- Carries the deck of a rehabilitation treadmill across the frame, between the upper and lower runs of the walking belt. 60 a year.
- Datum: middle of the frame, heights from the floor.
- Two steel side rails, 12 mm thick, inner faces at 320 mm to each side. Each has two 9 mm holes, 36 mm apart along the belt, at height 60.5.
- Two rubber buffers, 30 mm in diameter, at 260 mm to each side. They stand at height 73, each with an M8 stud 20 mm long pointing down.
- The belt's lower run passes beneath, its upper face at height 38, and must not be touched.
- Load: a 150 kg walker, 1500 N, which can come on one buffer alone. Allow double for a footfall.
- Indoors, dry, some belt dust.

The piece is a straight beam 640 mm long, so I saw it from 60 x 25 aluminium flat bar and drill and tap it in a jig. No other shaping is needed.

With 1500 N on one buffer, the near rail takes 1500 x 580 / 640 = 1360 N. Over the 60 mm to the buffer that is 82 N m. Across the tapped hole the section is 52 x 25, or 5400 mm³, giving 15 MPa, and 30 for a footfall. 6061-T6 has ample reserve.

The 25 mm height leaves 8.5 mm of metal above and below the M8 end threads, and 10 mm of air over the belt's lower run. Each end has two threads, 24 deep, 36 mm apart, so the bar can't roll under an off-centre step. The buffer threads go right through, which takes the whole 20 mm stud.

The part in build123d (millimetres):

```python
"""Deck bearer."""

from build123d import *

X, Y, Z = Vector(1, 0, 0), Vector(0, 1, 0), Vector(0, 0, 1)
CUT = Mode.SUBTRACT


def grid(us, vs):
    return [(u, v) for u in us for v in vs]


def both(offset, middle=0):
    return (middle - offset, middle + offset)


RAIL_X = 320
BEARER_W = 60
BEARER_Z = (48, 73)
BEARER_SCREW = 18
CUSHION_X = 260


def on_x(x, points):
    return [(x, u, v) for u, v in points]


def on_z(z, points):
    return [(u, v, z) for u, v in points]


def facing(point, way, x_way=None):
    """A place whose z points along way."""
    return Location(Plane(origin=point, x_dir=x_way or (Z if abs(way.Z) < 0.01 else way.cross(Y)), z_dir=way))


def block(xs, ys, zs, mode=Mode.ADD):
    with Locations((sum(xs) / 2, sum(ys) / 2, sum(zs) / 2)):
        Box(abs(xs[1] - xs[0]), abs(ys[1] - ys[0]), abs(zs[1] - zs[0]), mode=mode)


def boss(points, way, d, length, mode=Mode.ADD):
    with Locations(*[facing(point, way) for point in points]):
        Cylinder(d / 2, length, align=(Align.CENTER, Align.CENTER, Align.MIN), mode=mode)


def drill(points, face, d, depth):
    """Holes into the face that looks along face; a thread is drawn at its major diameter."""
    boss(points, -face, d, depth, CUT)


with BuildPart() as bearer:
    block(both(RAIL_X), both(BEARER_W / 2), BEARER_Z)
    for side in (1, -1):
        drill(on_x(side * RAIL_X, grid(both(BEARER_SCREW), [sum(BEARER_Z) / 2])), X * side, 8, 24)
    drill(on_z(BEARER_Z[1], grid(both(CUSHION_X), [0])), Z, 8, BEARER_Z[1] - BEARER_Z[0])

result = bearer.part
```
